Please design the fixed half of a bending wrist for a prosthetic hand. Its rear face bolts to a hub, and all distances run forward from there.

- Hub: four M2.5 screws, at 5.5 mm either side and 14.4 mm up, and at 13.7 mm either side and 7 mm down. A 26.3 mm ring in it, free to turn, stands 0.95 mm proud.
- Swinging block: 17 mm wide, on two 5 mm pins at 13.5 mm. It reaches 13.2 mm behind and below the pivot with two cheeks, 4 mm thick and 9 mm apart. Each pin is kept by an M2 × 20 cap screw across it, 11 mm from the middle.
- A flat plate on the block, 14.5 mm in front of the pivot, must stop at 40° each way.
- Centring piston: 19.8 mm across, on the main axis, to be guided up to 7.5 mm.
- Lock bolt: 2.5 mm, parallel to the pivot, at 10.1 mm and 12.75 mm down. It slides 4.5 mm between 7 mm buttons and carries 4.2 kN from the block at worst. From the rear, a 4 mm ball plunger reaches it 14 mm to one side, and an M1.6 stop screw 14.5 mm to the other.

It is worn daily, near sweat. We build 100 a year.

The bolt's 4.2 kN decides the material: aluminium 7075-T6, lacquered black against sweat. I start from a turned drum of 48 mm, because the ring's recess and the piston's bore are round, and mill the rest.

The bolt's hole is reamed while the drum is still solid, so that both ends line up. The pocket for the block is 17.2 mm wide. Steps left in it bed the bolt between the two sides. Without them the thin bolt would have to span the pocket as a beam.

The front is milled to a gable with two 40° slopes. The plate lands flat on one of them at each end of its swing, so no separate stop is needed. The sides beside the pocket are 15.4 mm thick at the pivot, enough for the pins and their cross screws. Of two flats, 43 mm apart, the upper one takes those screws' heads in counterbores. Stepped recesses, 12 mm wide outside, at the bolt's ends let a fingertip reach the buttons.

CAD program (CadQuery, mm):

```python
"""Flexion housing. x runs forward and z up; the rear face lies at x = 5.5, so take 5.5 off x for distances from it."""

import math
import cadquery as cq

SIDES = (1, -1)
HUB_SEAT_D = 26.5
HUB_FACE = 5.5
DRUM_PILOT = 1
SLEEVE_BORE_R = 10
FLEX_X, FLEX_RANGE = 19, 40
DRUM_D, DRUM_FLAT, DRUM_FLOOR, DRUM_POCKET = 48, 21.5, 8, 39
BLOCK_W = 17
QUADRANT_R = 13.2
STUB_D = 5
STUB_SCREW_Y = 11
STUB_SCREW_Z = 18
DRUM_SCREWS = [(s * y, z) for y, z in ((5.5, 14.4), (13.7, -7)) for s in SIDES]
PRONG_W = 5.7
GUIDE_END = 13
LOCK_R = QUADRANT_R
LOCK_ANGLE = 75
LOCK_D = 2.5
LOCK_DETENT_Y = 14
LOCK_STOP_Y = -14.5
BUTTON_D = 7
BUTTON_Y = 17
BUTTON_DISH = (12, 20)
LOCK_X = FLEX_X - LOCK_R * math.cos(math.radians(LOCK_ANGLE))
LOCK_Z = -LOCK_R * math.sin(math.radians(LOCK_ANGLE))
PLATE_X = 33.5


def about(width, middle=0):
    return middle - width / 2, middle + width / 2


def pocket(x, y, z, r=2.6):
    """A block over spans of x, y and z, with its edges along x rounded."""
    low, high = zip(*(sorted(span) for span in (x, y, z)))
    size = [b - a for a, b in zip(low, high)]
    return cq.Workplane("XY", origin=low).box(*size, centered=False).edges("|X").fillet(r)


PILOT_END = HUB_FACE + DRUM_PILOT
DRUM_NOSE = PLATE_X - 0.1
# (x, radius)
DRUM_BLANK = [(GUIDE_END, 0), (GUIDE_END, SLEEVE_BORE_R), (PILOT_END, SLEEVE_BORE_R), (PILOT_END, HUB_SEAT_D / 2), (HUB_FACE, HUB_SEAT_D / 2),
              (HUB_FACE, DRUM_D / 2 - 1), (HUB_FACE + 1, DRUM_D / 2), (DRUM_NOSE, DRUM_D / 2), (DRUM_NOSE, 0)]
LOCK_PLUNGER_D, LOCK_PLUNGER_L, LOCK_PLUNGER_X, LOCK_STOP_X = 4, 4, LOCK_X - LOCK_D / 2 - 0.2, LOCK_X - 4.6
LOCK_BED_W = BLOCK_W + 5.4

slope = math.radians(FLEX_RANGE)
apex = FLEX_X + (PLATE_X - FLEX_X) / math.cos(slope)  # the wrist plate stops on the two slopes
eaves, half, bed = apex - DRUM_FLAT * math.tan(slope), BLOCK_W / 2 + 0.1, (LOCK_Z + 0.25, LOCK_Z + 5.6)

housing = cq.Workplane("XY").polyline(DRUM_BLANK).close().revolve(360, (0, 0, 0), (1, 0, 0))
envelope = (
    cq.Workplane("XZ")
    .polyline([(0, -DRUM_FLAT), (eaves, -DRUM_FLAT), (apex, 0), (eaves, DRUM_FLAT), (0, DRUM_FLAT)])
    .close()
    .extrude(DRUM_D / 2 + 1, both=True)
    .edges(">X")
    .fillet(15)
)
housing = housing.intersect(envelope)

housing = housing.cut(pocket((FLEX_X - 1, PLATE_X), (-half, half), about(DRUM_POCKET)))
# Two steps bed the lock bolt along its whole length, and two ribs carry the piston's bore on between the block's cheeks
housing = housing.cut(pocket((GUIDE_END, PLATE_X), (-half, half), (bed[0], DRUM_POCKET / 2)))
housing = housing.cut(pocket((GUIDE_END, PLATE_X), about(LOCK_BED_W), bed))
housing = housing.cut(pocket((LOCK_X - LOCK_D / 2 + 0.05, PLATE_X), about(LOCK_BED_W), (-QUADRANT_R - 0.12, bed[1])))
for side in SIDES:
    housing = housing.cut(pocket((DRUM_FLOOR, GUIDE_END), (side * PRONG_W / 2, side * half), (bed[0], DRUM_POCKET / 2)))
    housing = housing.cut(pocket((DRUM_FLOOR, GUIDE_END), (side * PRONG_W / 2, side * LOCK_BED_W / 2), bed))
housing = housing.cut(pocket((HUB_FACE, DRUM_FLOOR), (-half, half), about(19)))

# Drum screws, with head clearance for those outside the block
drum_screws = cq.Workplane("YZ", origin=(HUB_FACE, 0, 0)).pushPoints(DRUM_SCREWS).circle(2.7 / 2).extrude(DRUM_FLOOR - HUB_FACE)
drum_heads = (
    cq.Workplane("YZ", origin=(DRUM_FLOOR, 0, 0))
    .pushPoints([(y, z) for y, z in DRUM_SCREWS if abs(y) > BLOCK_W / 2])
    .circle(4.8 / 2)
    .extrude(DRUM_NOSE - DRUM_FLOOR)
)
housing = housing.cut(drum_screws).cut(drum_heads)

# Stub bore, countersunk at one end
stub_bore = (
    cq.Workplane("XY", origin=(FLEX_X, 0, 0))
    .polyline([(0, -DRUM_D / 2), (STUB_D / 2 + 0.3, -DRUM_D / 2), (STUB_D / 2, -DRUM_D / 2 + 0.3), (STUB_D / 2, DRUM_D / 2), (0, DRUM_D / 2)])
    .close()
    .revolve(360, (0, 0, 0), (0, 1, 0))
)
housing = housing.cut(stub_bore)

# Stub screws
stub_screws = cq.Workplane("XY", origin=(FLEX_X, 0, STUB_SCREW_Z)).pushPoints([(0, s * STUB_SCREW_Y) for s in SIDES])
housing = housing.cut(stub_screws.circle(4.2 / 2).extrude(DRUM_FLAT - STUB_SCREW_Z))
housing = housing.cut(stub_screws.circle(2.2 / 2).extrude(-(STUB_SCREW_Z - 1)))

# Lock buttons and their dishes
for d, y in (BUTTON_DISH, (BUTTON_D + 0.3, BUTTON_Y)):
    for side in SIDES:
        button = cq.Workplane("XZ", origin=(LOCK_X, side * y, LOCK_Z)).circle(d / 2).extrude(-side * (DRUM_D / 2 - y))
        housing = housing.cut(button)

# Detent plunger: a wide entry, a reamed bore and the drill's point
entry_end = LOCK_PLUNGER_X - LOCK_PLUNGER_L
ream_end = LOCK_PLUNGER_X + 0.2
drill_end, drill_r = ream_end + 0.6, (LOCK_PLUNGER_D - 0.15) / 2
detent = (
    cq.Workplane("XY", origin=(0, LOCK_DETENT_Y, LOCK_Z))
    .polyline([
        (HUB_FACE, 0), (HUB_FACE, 4.8 / 2), (entry_end, 4.8 / 2), (entry_end, LOCK_PLUNGER_D / 2),
        (ream_end, LOCK_PLUNGER_D / 2), (ream_end, drill_r), (drill_end, drill_r),
        (drill_end + drill_r * math.tan(math.radians(20)), 0),
    ])
    .close()
    .revolve(360, (0, 0, 0), (1, 0, 0))
)
housing = housing.cut(detent)

# Lock stop screw
stop_entry = cq.Workplane("YZ", origin=(HUB_FACE, LOCK_STOP_Y, LOCK_Z)).circle(2.7 / 2).extrude(LOCK_STOP_X - HUB_FACE)
stop_thread = cq.Workplane("YZ", origin=(LOCK_STOP_X, LOCK_STOP_Y, LOCK_Z)).circle(1.6 / 2).extrude(LOCK_X - LOCK_STOP_X - 0.8)
housing = housing.cut(stop_entry).cut(stop_thread)

# Lock bolt
bolt_hole = cq.Workplane("XZ", origin=(LOCK_X, 0, LOCK_Z)).circle(LOCK_D / 2).extrude(DRUM_FLAT, both=True)
housing = housing.cut(bolt_hole)

result = housing
```
